- Lowest spacer in the layered stand of a desktop robotic hand. It fills the height from 5 to 10 mm above the table.
- Below: a 5 mm base plate. Above: an oval ring, 69 × 64.4 mm outside, with a 4 mm wall. The stand widens downward by 1 mm in width and 1.6 mm in depth per layer.
- Four M3 bolts run through the whole stack at (±16, ±10.2) mm from its axis, each pulling 360 N.
- At each bolt the base has a round recess from below, 10.5 mm across, which leaves a 2.1 mm floor. The bolt head's washer presses on that floor, and this part must back it.
- Nothing but the bolts passes through this layer.
- Dry rooms, 5 to 35 °C; light weight matters.
- 200 a year.

The layer is 5 mm high, so standard acrylic sheet gives the thickness directly and a laser cuts the outline without a tool. Continuing the taper makes the oval 70 × 66 mm.

Bolts need material only where they pass. I leave a 4 mm wall and run a 7.5 mm wide ear inward to each bolt, which keeps the ring light.

A 7.5 mm ear alone would leave the rim of the base's 10.5 mm recess unsupported, with 360 N pushing on a 2.1 mm floor. Each ear therefore ends in an 11 mm round pad that covers the whole recess.

The 3.2 mm bolt holes are drilled in a jig, so that they line up with the other layers.

CAD program (build123d, mm):

```python
"""Wrist ring 1. z = 0 is its underside, 5 mm above the table; the z axis is the stack's axis."""

import math
from build123d import *

GAP = 0.25  # on each side of the cable wrap, in the rings that it passes
SHEET = 5
RINGS = 11
FOOT_OVAL, WRIST_OVAL = (35, 33), (30, 25)  # half axes of the lowest and the highest ring
WRIST_FLAT = 1.2  # taken off the front and back of the upper rings
RING_WALL = 4
WRIST_BORE = 28
BORE_LOBE = (39, 11)
NOTCHED_RINGS, NOTCH_WIDTH = range(7, 11), 9
CABLE_RINGS, TIE_RING = (2, 3), 4
EXIT_TIE_Y, WRAP_TIE_Y = 9, 22  # where the bare leads, and then their wrap, are tied to a tongue of that ring
STACK_BOLTS = [(sx * 16, sy * 10.2) for sx in (-1, 1) for sy in (-1, 1)]
STACK_HOLE = 3.2
STACK_EAR = 7.5
STACK_PAD = 11
WRIST_BOLTS = [(sx * x, sy * y) for x, y in ((12.8, 18.4), (24.5, 8)) for sx in (-1, 1) for sy in (-1, 1)]
WIRE, WIRE_PITCH = 1, 1.1
LEAD_WIDTH = 3 * WIRE_PITCH
BUNDLE = (2 * LEAD_WIDTH, 2 * WIRE_PITCH + WIRE)  # the six leads, two wide and three deep
WRAP = 8.8
TIE_NECK, TIE_SHOULDER = 3.5, (1.35, 2)  # a tie lies in a neck so long, between shoulders so high and long
LOW = (Align.CENTER, Align.CENTER, Align.MIN)
Z = Vector(0, 0, 1)


def facing(point, way):
    """The place whose z axis points that way."""
    return Plane(Vector(point), z_dir=Vector(way)).location


def bore(mouth, way, diameter, depth, lead_in=0.0):
    """A flat-bottomed hole from its mouth inward."""
    with Locations(facing(mouth, way)):
        Cylinder(diameter / 2, depth, align=LOW, mode=Mode.SUBTRACT)
        if lead_in:
            Cone(diameter / 2 + lead_in, diameter / 2, lead_in, align=LOW, mode=Mode.SUBTRACT)


def tie_post(width, start, end, ties):
    """A strip along y, with a neck of that width for each tie."""
    with BuildSketch() as sketch:
        with Locations((0, (start + end) / 2)):
            Rectangle(width + 2 * TIE_SHOULDER[0], abs(end - start))
        with Locations(*[(s * (width / 2 + TIE_SHOULDER[0]), y) for s in (-1, 1) for y in ties]):
            Rectangle(2 * TIE_SHOULDER[0], TIE_NECK, mode=Mode.SUBTRACT)
    return sketch.sketch


def oval(a, b):
    """An oval of four arcs with these half axes."""
    chord = math.hypot(a, b)
    cut = (chord - (a - b)) / 2
    side, front = a - cut * chord / a, (chord - cut) * chord / b - b
    join = Vector(side, 0) + Vector(side, front).normalized() * (a - side)
    with BuildSketch() as sketch:
        with BuildLine():
            for s in (1, -1):
                ThreePointArc((s * join.X, -s * join.Y), (s * a, 0), (s * join.X, s * join.Y))
                ThreePointArc((s * join.X, s * join.Y), (0, s * b), (-s * join.X, s * join.Y))
        make_face()
    return sketch.sketch


def ring_oval(number):
    share = (number - 1) / (RINGS - 1)
    return [low + (high - low) * share for low, high in zip(FOOT_OVAL, WRIST_OVAL)]


def ring_outside(number):
    a, b = ring_oval(number)
    with BuildSketch() as sketch:
        add(oval(a, b))
        if number >= NOTCHED_RINGS[0]:
            Rectangle(3 * a, 2 * (b - WRIST_FLAT), mode=Mode.INTERSECT)
    return sketch.sketch


def wrist_bolt_heading(x, y):
    """Notches open square to the wrist's oval."""
    return math.degrees(math.atan2(y / WRIST_OVAL[1] ** 2, x / WRIST_OVAL[0] ** 2))


def wrist_notches(width):
    with BuildSketch() as sketch:
        for x, y in WRIST_BOLTS:
            with Locations(Pos(x, y) * Rot(0, 0, wrist_bolt_heading(x, y))):
                SlotCenterPoint((SHEET, 0), (2 * SHEET, 0), width)
    return sketch.sketch


def ring_outline(number):
    a, b = ring_oval(number)
    with BuildSketch() as sketch:
        add(ring_outside(number))
        if number < NOTCHED_RINGS[0] - 1:  # a thin wall with an ear for each stack bolt
            add(oval(a - RING_WALL, b - RING_WALL), mode=Mode.SUBTRACT)
            for x, y in STACK_BOLTS:
                SlotCenterPoint((1.4 * x, 1.4 * y), (x, y), STACK_EAR)
            if number == 1:
                with Locations(*STACK_BOLTS):
                    Circle(STACK_PAD / 2)
            if number == TIE_RING:
                add(tie_post(BUNDLE[0], EXIT_TIE_Y - TIE_NECK / 2 - TIE_SHOULDER[1], b, (EXIT_TIE_Y, WRAP_TIE_Y)))
            add(ring_outside(number), mode=Mode.INTERSECT)
        else:
            Circle(WRIST_BORE / 2, mode=Mode.SUBTRACT)
            SlotOverall(*BORE_LOBE, mode=Mode.SUBTRACT)
            SlotOverall(2 * (b - WRIST_FLAT - RING_WALL), BORE_LOBE[1], rotation=90, mode=Mode.SUBTRACT)
        if number in NOTCHED_RINGS:
            add(wrist_notches(NOTCH_WIDTH), mode=Mode.SUBTRACT)
        if number in CABLE_RINGS:
            with Locations((0, b)):
                Rectangle(WRAP + 2 * GAP, b, mode=Mode.SUBTRACT)
    return sketch.sketch


def ring_holes(number):
    """Where a ring is drilled. The top one also carries the hand."""
    return STACK_BOLTS + (WRIST_BOLTS if number == RINGS else [])


number = 1

with BuildPart() as ring:
    extrude(ring_outline(number), SHEET)
    for x, y in ring_holes(number):
        bore((x, y, 0), Z, STACK_HOLE, SHEET)

result = ring.part
```
